Once the column is bolted to its foundation, the hand holes in the plinth's two outer sides have to disappear behind a cover. Please design it; one version should serve left and right.

Take y backward from the cabinet's front frame and z up from the ground. The plinth's side is a flat steel face from y -23 to 458. Its hand holes are 90 wide and 50 high, centred at y 100 and 350, z 47. Four M8 threads wait at y 20 and 420, z 15.5 and 70.5, for button screws with 14 mm heads. The deck's edge, at z 94 to 97, should be hidden too.

The side door's lower edge passes at z 101. At the ends, stay between y -25 and 459.5, where the front and rear covers finish. The ground may be slightly uneven, wet and salted. The cover carries nothing but itself. We build 2,000 a year.

This is a flat plate of 481 x 95.5 x 1.5 mm, laser cut from stainless 304 and powder coated, because it sits in salted splash water.

1.5 mm is enough because the plate lies against the plinth's side. Its largest unsupported areas lie over the hand holes, which are 50 mm high.

Its length matches the plinth's flat face, from y -23 to 458. The top edge at z 97 hides the deck's edge and leaves 4 mm under the side door. The bottom edge stops 1.5 mm above the ground, so a small bump in the concrete doesn't push the cover up against its screws.

The four holes are 9 mm for M8 screws. That 1 mm of play takes up the spread between threads 400 mm apart, and the 14 mm heads still cover the holes.

With no folds and no countersinks, either face can point outward. The same plate therefore fits both sides.

The model, in CadQuery:

```python
"""Side cover."""

import cadquery as cq

HALF = 357
THIN = 1.5
PLINTH = 97
PLINTH_FRONT, PLINTH_BACK = -23, 458
COVER_BOTTOM = 1.5
COVER_SCREW_Z = (15.5, 70.5)
SIDE_SCREW_Y = (20, 420)

SIDE_COVER_SCREWS = [(y, z) for y in SIDE_SCREW_Y for z in COVER_SCREW_Z]

cover = (
    cq.Workplane("YZ", origin=(HALF, 0, 0))
    .moveTo((PLINTH_FRONT + PLINTH_BACK) / 2, (COVER_BOTTOM + PLINTH) / 2)
    .rect(PLINTH_BACK - PLINTH_FRONT, PLINTH - COVER_BOTTOM)
    .extrude(THIN)
    .pushPoints(SIDE_COVER_SCREWS)
    .circle(9 / 2)
    .cutBlind(THIN)
)

result = cover
```
